Two 15 x 35 x 11 ball bearings carry a robot's driven wheel on a 15 mm shaft. Their outer rings bear on a shoulder in the housing, 14 mm long and 31 mm in bore. The inner rings, 21.4 mm across, sit on the shaft between a collar and a snap ring. They must keep the same spacing, which leaves about 0.2 mm of play at the snap ring, under sideways knocks at the wheel of up to about 300 N. Whatever does this turns with the shaft at up to 590 rpm. It goes into the housing between the two bearings, before the shaft is pushed through all three. The space is sealed, though damp can get in. Twenty a year.

A plain ring does it. The length is the one size that matters: 14 mm, equal to the housing's shoulder. Shorter, and a knock could push the inner rings closer together than the outer ones; more than 0.2 mm longer, and the snap ring wouldn't find its groove.

The bore is 15.1 mm, so the ring slides over the 15 mm shaft without locating on it. The outside is 20 mm. That covers most of the inner rings' faces, stays inside their 21.4 mm and so clear of the seals, and leaves 5.5 mm to the housing all round. Until the shaft is in, the ring can drop by that much and block its way. So a 14.9 mm dummy shaft holds it in line while the second bearing is pressed in, and the real shaft then pushes the dummy out. The bore stands upright for this, with the shaft coming from above, so that the ring stays in line on the lower bearing once the dummy has left it. With the bore level it would drop 0.55 mm onto the shaft's 14 mm end, and catch on the step behind that.

The section is 135 mm2, so 300 N makes about 2 MPa and strength doesn't choose the material. I take stainless 303 because it turns cleanly to length from bar and needs no coating that would alter the 14 mm.

CAD program (build123d, mm):

```python
"""Rear sleeve."""

import math
from build123d import *

BEARING_BORE = 15
BEARING_W = 11
REAR_BEARINGS = (-42, -17)
ADD = Mode.ADD
PLAN = Plane.XY


def sin(degrees):
    return math.sin(math.radians(degrees))


def tan(degrees):
    return math.tan(math.radians(degrees))


def corners(points):
    """Each corner of a polygon: its place, its radius, and the ways back and on."""
    spots = [Vector(p[0], p[1]) for p in points]
    for k, p in enumerate(points):
        yield spots[k], (p[2] if len(p) > 2 else 0), (spots[k - 1] - spots[k]).normalized(), (spots[(k + 1) % len(spots)] - spots[k]).normalized()


def outline(points):
    """A closed wire through corners (u, v) or (u, v, radius)."""
    stops, edges = [], []
    for at, r, back, on in corners(points):
        half = back.get_angle(on) / 2
        run = r / tan(half)
        stops.append((at + back * run, at + (back + on).normalized() * (r / sin(half) - r) if r else None, at + on * run))
    for (start, middle, end), (following, _, _) in zip(stops, stops[1:] + stops[:1]):
        if middle is not None:
            edges.append(Edge.make_three_point_arc(start, middle, end))
        if (following - end).length > 1e-4:
            edges.append(Edge.make_line(end, following))
    return Wire(edges)


def oblong(u0, u1, v0, v1, r=0):
    return [(u0, v0, r), (u1, v0, r), (u1, v1, r), (u0, v1, r)]


def turned(profile, mode=ADD, plane=PLAN):
    """Revolves (diameter, height) or (diameter, height, radius) corners about the plane's normal."""
    add(plane * Solid.revolve(Face(Plane.XZ * outline([(p[0] / 2, *p[1:]) for p in profile])), 360, Axis.Z), mode=mode)


bore = BEARING_BORE + 0.1
outside = 20
length = REAR_BEARINGS[1] - REAR_BEARINGS[0] - BEARING_W

with BuildPart() as ring:
    turned(oblong(bore, outside, 0, length))

result = ring.part
```
